Seal for a small steel cover plate on the side of a robot's turntable, where a cable conduit comes out. Coordinates are (along, up) from the lower rear corner, in mm.

- Plate outline: (0, 0), (131, 0), (131, 27), (100, 82), (0, 82), with 5 mm corners.
- Opening in the casting: (8, 8), (123, 8), (123, 26), (88, 74), (8, 74), with 13 mm corners.
- The conduit leaves through the slanted side, in a way 36 mm wide whose middle line passes (88, 40) and rises at 29°. A separate collar seals round it.
- Four Ø6 steel sleeves at (7, 7), (7, 75), (95, 75) and (124, 7) hold the plate 2 mm off the casting.
- The casting's face is not machined.
- Oily mist; 500 a year.

An as-cast face is uneven, and a thin hard gasket would leak there. Closed-cell nitrile foam, 3 mm thick, gives way by a third when the sleeves stop the plate at 2 mm, and so fills the hollows. Closed cells do not soak up the mist.

The shape follows the plate outside and the opening inside, which leaves a band about 8 mm wide. The band is broken at the slanted side, where the conduit and its collar pass, so the gasket can be laid on after the cables are in.

The screw holes lie in the corners, where the opening's 13 mm radius leaves more foam. They are 6.5 mm wide to pass the sleeves. A steel-rule die cuts outline and holes in one stroke.

The model, in build123d:

```python
"""Exit gasket, lying flat and seen from outside. x runs forward from the turntable's axis and y up from the floor, so the plate's lower rear corner is at (-138, 216)."""

import math
from typing import NamedTuple
from build123d import *

POD = [(-138, 216), (-7, 216), (-7, 243), (-38, 298), (-138, 298)]  # x, y
FOAM_T, FOAM_GAP = 3, 2  # closed-cell foam on cast faces, free and squeezed
LIMITERS = {4: (6, 9), 5: (7.5, 11)}  # by the screw: body and flange of the steel sleeves that it clamps to the casting, through cover and foam
LIMITER_L = 6
POD_CLAMP, POD_HEADING = (-50, 256), 29
NOTCH_W = 36
COLLAR_X = 23


def corners(w, h, x=0, y=0):
    return [(x + i * w / 2, y + j * h / 2) for i, j in ((1, 1), (-1, 1), (-1, -1), (1, -1))]


def up(z):
    return Pos(0, 0, z)


def spin(angle):
    return Rot(0, 0, angle)


CUT = Mode.SUBTRACT


def outline(points, radius=0.0):
    with BuildSketch() as sketch:
        Polygon(*points, align=None)
        if radius:
            fillet(sketch.vertices(), radius)
    return sketch.sketch


def prism(shape, z0, z1, at=Location(), taper=0.0):
    """A sketch extruded from z0 to z1; it shrinks on the way by taper degrees."""
    with BuildPart() as part:
        with BuildSketch(Plane.XY.offset(z0)):
            add(shape)
        extrude(amount=z1 - z0, taper=taper)
    return at * part.part


PITCH = {3: 0.5, 4: 0.7, 5: 0.8, 6: 1, 8: 1.25, 10: 1.5, 12: 1.75}
CLEARANCE = {3: 3.4, 4: 4.5, 5: 5.5, 6: 6.6, 8: 9, 10: 11, 12: 13.5}


class Screws(NamedTuple):
    """Like screws in one face. Each place is the mouth of a thread, with Z toward the head; grip is what they clamp, and through the length of an open thread."""

    m: int
    length: float
    grip: float
    frame: Location
    points: list
    through: float = 0
    fine: float = 0
    drilled: float = 0  # where the hole goes on, as a grease way or to meet another

    def on(self, frame):
        return self._replace(frame=frame * self.frame)

    @property
    def places(self):
        return [self.frame * Pos(*p) for p in self.points]

    @property
    def pitch(self):
        return self.fine or PITCH[self.m]

    @property
    def thread_depth(self):
        return self.through or math.ceil(self.length - self.grip + 2 * self.pitch)

    @property
    def drill_depth(self):
        return self.through or self.drilled or self.thread_depth + math.ceil(2.5 * self.pitch)


def holes(places, d, z0, z1):
    """Cuts a hole from z0 to z1 at each place in the part being built."""
    with Locations(*[place * up((z0 + z1) / 2) for place in places]):
        Cylinder(d / 2, abs(z1 - z0), mode=CUT)


def tapped(*patterns):
    for s in patterns:
        holes(s.places, s.m, -s.thread_depth, 0.5)
        if not s.through:
            holes(s.places, s.m - s.pitch, -s.drill_depth, 0)


NOTCH_AT = Pos(*POD_CLAMP) * spin(POD_HEADING)
EXIT_SCREWS = Screws(4, 12, LIMITER_L, up(-FOAM_GAP), [(-131, 291), (-131, 223), (-43, 291), (-14, 223)])


def pod_opening():
    return outline([(-130, 224), (-15, 224), (-15, 242), (-50, 290), (-130, 290)], 13)


def pierce(points, d):
    """Cuts round holes into the sketch being built."""
    with Locations(*points):
        Circle(d / 2, mode=CUT)


def plate(blank, thickness, *threads):
    with BuildPart() as part:
        add(prism(blank, 0, thickness))
        tapped(*threads)
    return part.part


FOAM_HOLES = {m: body + 0.5 for m, (body, _) in LIMITERS.items()}


def gasket_blank(outer, inner, screws, sizes=CLEARANCE):
    with BuildSketch() as blank:
        add(outer)
        add(inner, mode=CUT)
        pierce(screws.points, sizes[screws.m])
    return blank.sketch


def exit_gasket_blank():
    return gasket_blank(outline(POD, 5), pod_opening() + NOTCH_AT * outline(corners(40, NOTCH_W, COLLAR_X)), EXIT_SCREWS, FOAM_HOLES)


result = plate(exit_gasket_blank(), FOAM_T)
```
